Please design the seal between a hoist's gear housing and the deep cover over its brake and controls. It keeps out dust, oil mist and the odd splash at 0 to 40 °C.

Both parts follow one barrel outline: 280 x 198 mm, flat top and bottom, flanks of R110, corners of R50. Measured inward from that outline:

- the housing's edge runs from 1.5 to 4.2 mm
- the cover's edge runs from 2 to 6 mm
- four tabs on the cover, 2.4 mm wide, one in the middle of each side, have their outer faces at 4.6 mm and reach 6 mm toward the housing.

The cover is screwed down on four posts inside it. They set the gap between the two edges at 3.2 mm, whatever the seal does. The posts are long, so expect some tolerance in that gap. The cover comes off for every adjustment of the limits. Quantity: 12,000 a year.

The posts fix the gap, so thickness alone decides how hard the seal is pressed. A 4 mm sheet in a 3.2 mm gap is squeezed by 0.8 mm, or 20%. A thin seal at the same 20% would have less travel to absorb the posts' tolerance: 1 mm sheet would have only 0.2 mm.

NBR withstands the oil mist. The part is a plain flat band, so it is cut from sheet on a steel-rule die and needs no mould.

The two edges face each other only from 2 to 4.2 mm inside the outline. The band runs from 1 to 5.3 mm, which covers that strip with about 1 mm to spare on each side. It has no holes, because the posts stand inside it.

The cover's tabs press up to 0.7 mm into the band's inner edge. That centres the gasket, but does not hold it on the cover while it is put back: the tabs are nearly 200 mm apart along the band, and so slender a band of rubber sags by several millimetres between them, while the strip it must cover is only 2.2 mm wide. So the band must be glued all round to the cover's edge, and to that edge only, with an oil-resistant contact adhesive before the cover is first fitted. It then comes off and goes back with the cover.

The model, in FreeCAD:

```python
"""Brake gasket."""

import math
import FreeCAD as App
import Part
from FreeCAD import Vector

HALF_WIDTH, HALF_HEIGHT, FLANK_R, CORNER_R = 140, 99, 110, 50
RIM = 5
BRAKE_GASKET = 4


def polar(r, angle, about=(0, 0)):
    return about[0] + r * math.cos(math.radians(angle)), about[1] + r * math.sin(math.radians(angle))


def outline(inset=0):
    """The barrel's section: flat top and bottom, round flanks, blended corners."""
    flank_y, corner_z = HALF_WIDTH - FLANK_R, HALF_HEIGHT - CORNER_R
    angle = math.degrees(math.asin(corner_z / (FLANK_R - CORNER_R)))
    corner = polar(FLANK_R - CORNER_R, angle, (flank_y, 0))
    blend = [polar(CORNER_R - inset, a, corner) for a in (angle, (angle + 90) / 2, 90)]
    edges = []
    for s in (1, -1):
        upper = [Vector(s * y, s * z, 0) for y, z in blend]
        lower = [Vector(s * y, -s * z, 0) for y, z in blend]
        edges += [
            Part.Arc(*lower[::-1]).toShape(),
            Part.Arc(lower[0], Vector(s * (HALF_WIDTH - inset), 0, 0), upper[0]).toShape(),
            Part.Arc(*upper).toShape(),
            Part.LineSegment(upper[2], Vector(-upper[2].x, upper[2].y, 0)).toShape(),
        ]
    return Part.Face(Part.Wire(edges))


outer = outline(1).extrude(Vector(0, 0, BRAKE_GASKET))
inner = outline(RIM + 0.3).extrude(Vector(0, 0, BRAKE_GASKET))

result = outer.cut(inner)
Part.show(result)
```
